This arm carries the moving electrode of a spot weld gun.

Datum: the arm's axis above the gun's pivot; x forward, y toward the near side.

- Clamp: 50 mm bore, x −51 to 51. Two 6 mm key pins at x ±16 enter the far side by 6 mm.
- Tail at x −56: a 19.9 mm spigot, 12 mm long, enters the water bore.
- Adaptor: 31.95 mm shank, seated 36 mm deep, sealed by a 32 × 2 O-ring. Its cap axis is 90 mm ahead of the arm's face and must stand at x 392, y 0.
- Lock barrel: 18 mm, 47 mm long, crossing 22 mm above the shank's axis, 17 mm behind the face.
- A copper saddle, 47 mm wide and 36 mm high above the shank's axis, is welded onto the top of the arm's last 40 mm before ageing. It backs the lock, whose hole breaks out through the arm's top.
- An upright panel, 20 mm thick, stands at y 0 from x 192 to 282; the arm passes beside it.
- Stay within 125 mm of y 0.
- 5.8 kN upward at the cap; 20 kA at 12 % duty; water round a 6 mm tube.
- 300 a year.

The panel stands where a straight arm would run. So the arm swings out by 40° at x 106 and turns back by 74°, which aims the adaptor at the cap's place on y 0. The inner side of this path clears the panel.

Tube of 50 mm with a 20 mm bore carries force, current and water in one piece. At the clamp's front edge it sees 5,800 N × 341 mm / 11,960 mm³ = 165 MPa. Soft copper would yield, so a hardening grade is bent soft over 80 mm radii, then aged.

The front is bored to 32 mm for the shank, with the O-ring's groove near the bottom, so no seam lies between arm and adaptor. The lock's hole grazes that bore, and the sides are flattened to 47 mm, the lock's length. A flat on the elbow brings the arm to 107 mm from the middle; a 10 mm hole there opens into the bore for a plug.

The part in CadQuery (millimetres):

```python
"""Upper arm. The origin is the centre of its tail end, x -56 in the brief; the axes point the same way."""

from math import cos, radians, sin, tan
import cadquery as cq

REACH = 392
ARM_D = 50
ARM_BORE = 20
KEY_D = 6
KEY_DEPTH = 6
KEY_PITCH = 32
ARM_TAIL_X = 56
HEAD_SEAT = 36
HEAD_L = 40
HEAD_W = 47
LOCK_D, LOCK_OFFSET, LOCK_Z = 18, 22, 23
SHANK_D = 32
UPPER_SWING, UPPER_RETURN, UPPER_SWING_X, UPPER_BEND_R, UPPER_OVERHANG = 40, 34, -106, 80, 90
UPPER_FLAT_WAY = 82
UPPER_FLAT_DEPTH = 10
PLUG_D = 10
PLUG_DEPTH = 10
RING_DEPTH = 1.6
RING_GROOVE = 2.7
JIG_POINT = 118
BORE_LEAD, REAM_LEAD = 0.5, 0.4
UP = (0, 0, 1)


def polar(r, angle, about=(0, 0)):
    return about[0] + r * cos(radians(angle)), about[1] + r * sin(radians(angle))


def turned(plane, points):
    """A piece revolved from its half section (r, z) about the normal of a plane."""
    piece = cq.Workplane("XZ").polyline(points).close().revolve(360, (0, 0, 0), (0, 1, 0))
    return piece.val().moved(plane.location)


# The corners of the centre line, and the ends of its bends
SWING_LEG, RETURN_LEG = ((REACH + UPPER_SWING_X) * sin(radians(a)) / sin(radians(UPPER_SWING + UPPER_RETURN)) for a in (UPPER_RETURN, UPPER_SWING))
SWING_CORNER = (ARM_TAIL_X - UPPER_SWING_X, 0)
ELBOW_CORNER = polar(SWING_LEG, UPPER_SWING, SWING_CORNER)
ARM_END = polar(RETURN_LEG - UPPER_OVERHANG, -UPPER_RETURN, ELBOW_CORNER)
SWING_CUT = UPPER_BEND_R * tan(radians(UPPER_SWING / 2))
ELBOW_CUT = UPPER_BEND_R * tan(radians((UPPER_SWING + UPPER_RETURN) / 2))
SWING_START = polar(-SWING_CUT, 0, SWING_CORNER)
SWING_END = polar(SWING_CUT, UPPER_SWING, SWING_CORNER)
SWING_CENTRE = polar(UPPER_BEND_R, 90, SWING_START)
ELBOW_START = polar(-ELBOW_CUT, UPPER_SWING, ELBOW_CORNER)
ELBOW_END = polar(ELBOW_CUT, -UPPER_RETURN, ELBOW_CORNER)
ELBOW_CENTRE = polar(UPPER_BEND_R, -90 - UPPER_RETURN, ELBOW_END)

UPPER_FLAT = cq.Plane(
    origin=(*polar(UPPER_BEND_R + ARM_D / 2 - UPPER_FLAT_DEPTH, UPPER_FLAT_WAY, ELBOW_CENTRE), 0),
    xDir=UP,
    normal=(*polar(1, UPPER_FLAT_WAY), 0),
)
ARM_HEAD = cq.Plane(
    origin=(*polar(-HEAD_L, -UPPER_RETURN, ARM_END), 0),
    xDir=(*polar(1, 90 - UPPER_RETURN), 0),
    normal=(*polar(1, -UPPER_RETURN), 0),
)
HEAD_RING_Z = HEAD_L - HEAD_SEAT + 2

path = (
    cq.Workplane("XY")
    .moveTo(0, 0)
    .lineTo(*SWING_START)
    .threePointArc(polar(UPPER_BEND_R, -90 + UPPER_SWING / 2, SWING_CENTRE), SWING_END)
    .lineTo(*ELBOW_START)
    .threePointArc(polar(UPPER_BEND_R, 90 + (UPPER_SWING - UPPER_RETURN) / 2, ELBOW_CENTRE), ELBOW_END)
    .lineTo(*ARM_END)
    .wire()
)
arm = cq.Workplane("YZ").circle(ARM_D / 2).circle(ARM_BORE / 2).sweep(path)

# The two flats of the head
arm = arm.cut(cq.Workplane(ARM_HEAD).rarray(HEAD_W + ARM_D, 1, 2, 1).rect(ARM_D, ARM_D).extrude(HEAD_L))

# The socket for the shank, with its ring groove
r, ring_r = SHANK_D / 2, SHANK_D / 2 + RING_DEPTH
arm = arm.cut(turned(ARM_HEAD, [
    (0, HEAD_L - HEAD_SEAT),
    (r, HEAD_L - HEAD_SEAT),
    (r, HEAD_RING_Z),
    (ring_r, HEAD_RING_Z),
    (ring_r, HEAD_RING_Z + RING_GROOVE),
    (r, HEAD_RING_Z + RING_GROOVE),
    (r, HEAD_L - BORE_LEAD),
    (r + BORE_LEAD, HEAD_L),
    (0, HEAD_L),
]))

# The lock hole across the head
lock_plane = cq.Plane(
    origin=ARM_HEAD.toWorldCoords((HEAD_W / 2, LOCK_OFFSET, LOCK_Z)),
    xDir=UP,
    normal=ARM_HEAD.xDir * -1,
)
arm = arm.cut(turned(lock_plane, [
    (0, 0),
    (LOCK_D / 2 + REAM_LEAD, 0),
    (LOCK_D / 2, REAM_LEAD),
    (LOCK_D / 2, HEAD_W),
    (0, HEAD_W),
]))

# The key holes in the tail
for s in (-1, 1):
    key_plane = cq.Plane(origin=(ARM_TAIL_X + s * KEY_PITCH / 2, -ARM_D / 2, 0), xDir=(1, 0, 0), normal=(0, 1, 0))
    arm = arm.cut(turned(key_plane, [
        (0, 0),
        (KEY_D / 2, 0),
        (KEY_D / 2, KEY_DEPTH),
        (0, KEY_DEPTH + KEY_D / 2 / tan(radians(JIG_POINT / 2))),
    ]))

# The flat on the elbow and its plug hole
arm = arm.cut(cq.Workplane(UPPER_FLAT).rect(REACH, REACH).extrude(ARM_D))
arm = arm.cut(cq.Workplane(UPPER_FLAT).circle(PLUG_D / 2).extrude(-PLUG_DEPTH))

result = arm
```
